- Closes the front of a cleanroom robot's lift column, which a fan keeps slightly below room pressure. It must wipe clean.
- Datum: x from the column's centre, z from the floor.
- Base plate's top at z = 40, top flange's underside at z = 597. The side panels' outer faces are at x = ±155.
- Corner posts behind it have M4 threads at x = ±145, z = 70, 274 and 474.
- A vacuum switch, 34.5 mm square, must be seen and pressed at (79, 481); a black blank shows, 31 mm square, at (114, 481). Both sit in a plate that spans x = 52 to 137, z = 440 to 516, right behind the panel.
- An encoder battery, 58 x 20 mm with lugs up to z = 299, must come out round (98, 277). Its cover plate spans x = 57 to 140, z = 250 to 365, with M3 screws at (98.5, 256.5) and (98.5, 357.5).
- A door fills the corner right of x = 58.5 and below z = 249.5. Its tongue reaches behind the panel and takes M4 screws at (53.5, 72) and (53.5, 243.5).
- Forty are needed each year.

A flat sheet with many openings, forty times a year, is work for a laser. Brushed stainless steel 304 needs no paint that could flake.

The sheet is 2 mm thick and 310 x 556 mm, so it covers the side panels' edges and leaves 0.5 mm at top and bottom. One window of 74 x 51 mm shows switch and blank together. The service opening, 69 x 86 mm, passes the battery with its lugs. The lower right corner is cut away for the door, with a 0.5 mm seam.

An M3 thread in 2 mm of sheet would have four turns, so the cover plate's screws get clinch nuts in 4.2 mm holes. They must be the hardened kind for stainless sheet, as common ones are too soft to bite into 304. The door's screws pass through 4.5 mm holes into its tongue.

Three M4 screws hold the panel: two at the top and one at mid-height on the right. The foot only rests against the left post, where the column's lower pressure draws it in. Whether it drums there has to be tested.

CAD program (CadQuery, mm):

```python
"""Front panel, drawn lying flat: y is the height above the floor (the brief's z), and the front face looks up."""

import cadquery as cq

CLEARANCE = {2: 2.4, 3: 3.4, 4: 4.5, 5: 5.5, 6: 6.6, 8: 9, 10: 11}
CLINCH = {3: (4.2, 6.3, 1.5), 4: (5.4, 7.9, 2)}  # self-clinching nuts: shank, body and its height
BASE_T = 20
FLOOR_Z = 2 * BASE_T
COLUMN_H = 557
FLANGE_Z = FLOOR_Z + COLUMN_H
FRAME_X, FRAME_T = 145, 16
PANEL_T = 2
PANEL_SCREW_Z = (70, 274, 474)
PANEL_X = FRAME_X + FRAME_T / 2
PANEL_GAP = 0.5
FRONT_SCREWS = [(-FRAME_X, PANEL_SCREW_Z[2]), (FRAME_X, PANEL_SCREW_Z[2]), (FRAME_X, PANEL_SCREW_Z[1])]
DISPLAY_WINDOW = (60, 134, 453, 504)
UPPER_OPENING = (64, 133, 264, 350)
UPPER_PLATE_SCREWS = [(98.5, 357.5), (98.5, 256.5)]
DOOR_X, DOOR_Z = 58, 250  # the seam round the door in the panel's lower right corner
LOWER_PLATE_SCREWS = [(53.5, 243.5), (53.5, 72)]


def plate(x0, x1, y0, y1):
    return cq.Workplane("XY", origin=(x0, y0, 0)).box(x1 - x0, y1 - y0, PANEL_T, centered=False)


def column_panel(half_width):
    return plate(-half_width, half_width, FLOOR_Z + PANEL_GAP, FLANGE_Z - PANEL_GAP)


def make_front_panel():
    return (
        column_panel(PANEL_X + PANEL_T)
        .cut(plate(*DISPLAY_WINDOW).edges("|Z").fillet(1.5))
        .cut(plate(*UPPER_OPENING).edges("|Z").fillet(5))
        .cut(plate(DOOR_X, 2 * PANEL_X, 0, DOOR_Z))
        .faces(">Z")
        .workplane(origin=(0, 0, PANEL_T))
        .pushPoints(FRONT_SCREWS + LOWER_PLATE_SCREWS)
        .hole(CLEARANCE[4])
        .faces(">Z")
        .workplane(origin=(0, 0, PANEL_T))
        .pushPoints(UPPER_PLATE_SCREWS)
        .hole(CLINCH[3][0])
    )


result = make_front_panel()
```
